A small copper tank of liquid nitrogen sits in a vacuum, and I need its lid. Each machine has four such tanks; we build one a year.

The tank is 170 × 72 mm outside, with 6 mm corner radii. Ribs inside reach up to the lid, and the widest strip between rib and wall is 43.5 mm. The nitrogen side is at 1 bar, the outside at vacuum, and the joint must stay tight at 77 K.

From the middle, two 5 mm steel tubes pass through at (58, ±14) mm, for filling and venting. Four 8 mm laminate struts pass through at (±79, ±30) mm into sockets in the tank. Above the tank's rim there are 5 mm to the outer casing, of which an insulating blanket takes 2 mm.

Copper on copper shrinks alike down to 77 K, so the joint is not strained, and it can be silver brazed all round and to the ribs.

Pressure sets the thickness. Across the 43.5 mm strip, held at both edges, a 2 mm sheet sees 0.5 × 0.1 × (43.5/2)² = 24 MPa. At 1 mm it would be 95 MPa, more than copper softened by brazing can bear. 2 mm also leaves 1 mm free under the casing once the blanket is in.

The outline follows the tank and is laser-cut. The holes are reamed, because brazing and bonding need an even gap: 5.1 mm for the tubes and 8.1 mm for the struts. No forming is needed; the lid stays flat.

The part in FreeCAD (millimetres):

```python
"""Small tank lid."""

import FreeCAD as App
import Part
from FreeCAD import Vector

SMALL = dict(l=184, w=86, neck=58, vent=14, fill=-14)
SHELL_WALL = 3
VACUUM = 4
COPPER_T = 2
TUBE_D = 5
TANK_R = 6
STRUT_D = 8
DOWN = Vector(0, 0, -1)
SIDES = (-1, 1)


def corners(x, y, z=0):
    return [Vector(i * x, j * y, z) for i in SIDES for j in SIDES]


def drill(shape, points, along, d, depth):
    """Plain holes."""
    return shape.cut([Part.makeCylinder(d / 2, depth, p, along) for p in points])


def tank_size(c):
    return c["l"] - 2 * (SHELL_WALL + VACUUM), c["w"] - 2 * (SHELL_WALL + VACUUM)


def struts(c, z=0):
    """They stand in the tank's solid corners."""
    return corners(*[v / 2 - TANK_R for v in tank_size(c)], z)


def necks(c, z):
    return [Vector(c["neck"], y, z) for y in (c["fill"], c["vent"])]


c = SMALL

length, width = tank_size(c)
lid = Part.makeBox(length, width, COPPER_T, Vector(-length / 2, -width / 2, 0))
upright = [e for e in lid.Edges if e.BoundBox.ZLength > COPPER_T / 2]
lid = lid.makeFillet(TANK_R, upright)
lid = drill(lid, necks(c, COPPER_T), DOWN, TUBE_D + 0.1, COPPER_T)
lid = drill(lid, struts(c, COPPER_T), DOWN, STRUT_D + 0.1, COPPER_T)

result = lid
Part.show(result)
```
